The tail door of a dredging robot hangs from the roof's rear edge on two hinges, each between a pair of these plates, 41 apart inside. Take the hinge axis as datum, aft and up positive.

The plate stands on the roof skin, at -50. It must pass the rear cross rib, a 40 mm square tube from -120 to -80 with its top at -10, and then the closed door, whose top is also at -10. It carries three pins: the 25 mm hinge pin at the datum; the door cylinder's 25 mm pin, 65 aft and 37.5 up; and a 16 mm lock pin, 44.6 aft and 6.3 down, which holds the open door. A rail 40 wide runs forward from the rib, between the two plates.

Each cylinder pushes with up to 15.7 kN, shared by its pair. The door weighs about 90 kg. Outdoors and under water; 48 a year.

The cylinder pushes up on one pin while the door pulls down on the other, so the plate mostly sees a couple: 7.9 kN × 75 mm = 0.59 kNm. It has to carry that forward over the door to the roof.

The arm over the door stands free and has to carry this alone. Its underside runs 5 above the door and its top 50 above, so it is 45 deep. In 12 mm plate the section modulus is 4,050 mm³, which gives 145 MPa. S355 leaves a margin for the place above the rib's front edge, where the plate is narrower but welded to the rib.

Forward of the door the plate drops over the rib and stands on the roof with a 60 mm foot, so it is welded to both. Metal of 25 mm radius surrounds the two larger pins and 18 the lock pin, with tangents between them.

Such an outline is laser-cut. The pin holes are finished in line after welding, and the 17 mm lock hole with the door hung open, so that they match whatever the weld has done.

The model, in CadQuery:

```python
"""Hinge horn. Stands on the rear cross rib, reaches over the door to the hinge, its origin, and rises from there to the cylinder's pin."""

import math
import cadquery as cq

RIB = 40
BAY, TAIL_BAY = 500, 260
HOOPS = [k * BAY for k in range(5)] + [4 * BAY + TAIL_BAY]
BIN_HEIGHT = 820
BIN_BOTTOM = 870
BIN_REAR = HOOPS[-1] + RIB / 2
BIN_TOP = BIN_BOTTOM + BIN_HEIGHT
ROOF = BIN_TOP + RIB
DOOR_HINGE = (2360, 1740)
HORN_LEVER, HORN_RISE, HORN_R, HORN_ARM = 75, 30, 25, (5, 50)  # arm: underside and top over the roof, to give the cylinders their lever
LOCK_HOLE = 17
HOLD_OPEN, HOLD_OPEN_ANGLE, HOLD_OPEN_R = 45, -8, 18  # from the hinge to the hole in which a lock pin holds the door open; the metal round it
LUG_T = 12
RAM_150_PIN = 25


def polar(radius, degrees):
    return radius * math.cos(math.radians(degrees)), radius * math.sin(math.radians(degrees))


def less(point, origin):
    return point[0] - origin[0], point[1] - origin[1]


def taper(a, radius_a, b, radius_b, thickness):
    """Two circles and the tangents between them."""
    heading = math.degrees(math.atan2(b[1] - a[1], b[0] - a[0]))
    spread = math.degrees(math.acos((radius_a - radius_b) / math.dist(a, b)))

    def at(centre, radius, angle):
        dx, dy = polar(radius, heading + angle)
        return centre[0] + dx, centre[1] + dy

    return (
        cq.Workplane("XY", origin=(0, 0, -thickness / 2))
        .moveTo(*at(a, radius_a, spread))
        .threePointArc(at(a, radius_a, 180), at(a, radius_a, -spread))
        .lineTo(*at(b, radius_b, -spread))
        .threePointArc(at(b, radius_b, 0), at(b, radius_b, spread))
        .close()
        .extrude(thickness)
    )


(x, roof), pin, lock, foot = less((BIN_REAR - RIB, ROOF), DOOR_HINGE), polar(HORN_LEVER, HORN_RISE), polar(HOLD_OPEN, HOLD_OPEN_ANGLE), 60
under, top = (roof + height for height in HORN_ARM)

arm = (
    cq.Workplane("XY", origin=(0, 0, -LUG_T / 2))
    .polyline([
        (x - foot, roof - RIB), (x, roof - RIB), (x, roof), (x + RIB, roof), (x + RIB, under),
        (0, under), pin, (pin[0], top), (x + 30, top), (x - foot, roof),
    ])
    .close()
    .extrude(LUG_T)
    .edges(cq.selectors.NearestToPointSelector((x + 30, top, 0)))
    .fillet(60)
)

result = (
    arm
    .union(taper((0, 0), HORN_R, pin, HORN_R, LUG_T))
    .union(taper((0, 0), HORN_R, lock, HOLD_OPEN_R, LUG_T))
    .union(taper(pin, HORN_R, lock, HOLD_OPEN_R, LUG_T))
    .faces(">Z")
    .workplane(origin=(0, 0, 0))
    .pushPoints([(0, 0), pin])
    .hole(RAM_150_PIN)
    .pushPoints([lock])
    .hole(LOCK_HOLE)
)
```
